Job: drive a potentiometer's shaft from a curved rack, through 244 degrees each way, every time a pedal is pressed.

The shaft is 6 mm in diameter with a flat that leaves 4.5 mm, over the last 16 mm from its tip. Keep to the last 18 mm; the potentiometer's bush begins there.

The rack is glass-filled nylon, of 180-tooth pitch, module 0.8 and 20 degree pressure angle, with a profile shift of -0.3. Centres are 77.6 mm apart. Its teeth lie 0.5 to 6.5 mm from the shaft's tip.

One gap of the rack is closed by a web over the 2 mm nearest the tip. At rest that gap faces the shaft, 11.6 degrees round from the middle of the shaft's flat, clockwise as seen from the shaft's tip. The gears must go together in that position only, with no measuring.

Torque is tiny, but slip on the shaft would falsify the welding current. Grinding dust gets in. 3,000 a year.

Centre distance and module leave 14 teeth: 77.6 / 0.4 - 180. So few teeth would be undercut at 20 degrees, and a shift of +0.3 cures that and matches the rack. I mould the pinion in acetal, which slides well on nylon.

It is 8 mm wide, so it overlaps the 6 mm rack at both sides. One tooth, 11.6 degrees from the bore's flat, is cut back by 3.5 mm at the tip end. Only this tooth passes the rack's web, so the mesh cannot be a tooth out.

The bore has a flat with 0.05 mm of play, and that flat carries the torque. A hub 13 mm in diameter and 8 mm long holds an M2.5 set screw that bears on the shaft's flat, takes up the play and stops the pinion from sliding. Its hole is drilled and tapped in a jig, which saves a slide in the mould.

CAD program (FreeCAD, mm):

```python
"""Pinion."""

from math import acos, cos, hypot, pi, radians, sin, sqrt, tan

import FreeCAD as App
import Part
from FreeCAD import Vector

TILT, STROKE = 25.5, 19
MODULE, PRESSURE_ANGLE, SHIFT, BACKLASH, RACK_TEETH, PINION_TEETH = 0.8, 20, 0.3, 0.16, 180, 14
MESH_ANGLE = -46
KEY_CUT = 3.5
PINION_W = 8
HUB_D = 13
HUB_L = 8
SHAFT_D = 6
SHAFT_FLAT = 1.5
SET_SCREW_D = 2.5
SET_SCREW_Z = PINION_W + HUB_L / 2
RATIO = RACK_TEETH / PINION_TEETH
FLAT_ANGLE = -90 - STROKE * RATIO / 2  # at rest; the shaft's flat lies opposite the wiper, so it faces the lugs at half stroke
KEY_ANGLE = (TILT + MESH_ANGLE + 180 - FLAT_ANGLE) % 360  # from the pinion's flat to its short tooth


def root_radius(teeth, shift):
    return MODULE * (teeth / 2 + shift - 1.25)


def tooth(teeth, shift):
    """One involute tooth on the +x axis, reaching a little into its rim."""
    angle, root = radians(PRESSURE_ANGLE), root_radius(teeth, shift)
    base, tip = MODULE * teeth / 2 * cos(angle), root + 2.25 * MODULE
    half = (pi / 2 + 2 * shift * tan(angle) - BACKLASH / MODULE / 2) / teeth + tan(angle) - angle
    start, flank = max(base, root - 0.1), []
    for step in range(6):
        r = start + (tip - start) * step / 5
        turn = half - tan(acos(base / r)) + acos(base / r)
        flank.append(Vector(r * cos(turn), r * sin(turn), 0))
    lower = [Vector(p.x, -p.y, 0) for p in flank]
    lower_foot = Vector(root - 0.5, lower[0].y, 0)
    upper_foot = Vector(root - 0.5, flank[0].y, 0)
    lower_curve, upper_curve = Part.BSplineCurve(), Part.BSplineCurve()
    lower_curve.interpolate(lower)
    upper_curve.interpolate(flank[::-1])
    outline = [
        Part.LineSegment(lower_foot, lower[0]),
        lower_curve,
        Part.LineSegment(lower[-1], flank[-1]),
        upper_curve,
        Part.LineSegment(flank[0], upper_foot),
        Part.LineSegment(upper_foot, lower_foot),
    ]
    return Part.Face(Part.Wire([c.toShape() for c in outline]))


def flatted(play=0):
    """Section of the potentiometer's 6 mm shaft with its flat, 4.5 across."""
    r, flat = SHAFT_D / 2 + play, SHAFT_FLAT + play
    y = sqrt(r**2 - flat**2)
    start, end = Vector(flat, -y, 0), Vector(flat, y, 0)
    arc = Part.Arc(start, Vector(-r, 0, 0), end)
    return Part.Face(Part.Wire([arc.toShape(), Part.LineSegment(end, start).toShape()]))


tapped = True

root = root_radius(PINION_TEETH, SHIFT)
one_tooth = tooth(PINION_TEETH, SHIFT).extrude(Vector(0, 0, PINION_W))
teeth = [
    one_tooth.rotated(Vector(0, 0, 0), Vector(0, 0, 1), i * 360 / PINION_TEETH)
    for i in range(PINION_TEETH)
]
pinion = Part.makeCylinder(root, PINION_W).multiFuse(teeth).removeSplitter()

# upright edges where the teeth meet the rim
root_edges = [
    e
    for e in pinion.Edges
    if abs(e.CenterOfMass.z - PINION_W / 2) < 0.01
    and abs(hypot(e.CenterOfMass.x, e.CenterOfMass.y) - root) < 0.01
]
pinion = pinion.makeFillet(0.25, root_edges)

# the short tooth, which faces the rack at rest
pinion = pinion.cut(
    Part.makeBox(3 * MODULE, 3 * MODULE, KEY_CUT, Vector(root, -1.5 * MODULE, 0))
).rotated(Vector(0, 0, 0), Vector(0, 0, 1), KEY_ANGLE)

hub = Part.makeCone(HUB_D / 2 + 0.15, HUB_D / 2, HUB_L, Vector(0, 0, PINION_W))
pinion = pinion.fuse(hub)
pinion = pinion.cut(flatted(0.05).extrude(Vector(0, 0, PINION_W + HUB_L)))
if tapped:  # for the set screw
    pinion = pinion.cut(
        Part.makeCylinder(SET_SCREW_D / 2, HUB_D, Vector(0, 0, SET_SCREW_Z), Vector(1, 0, 0))
    )

result = pinion.removeSplitter()
Part.show(result)
```
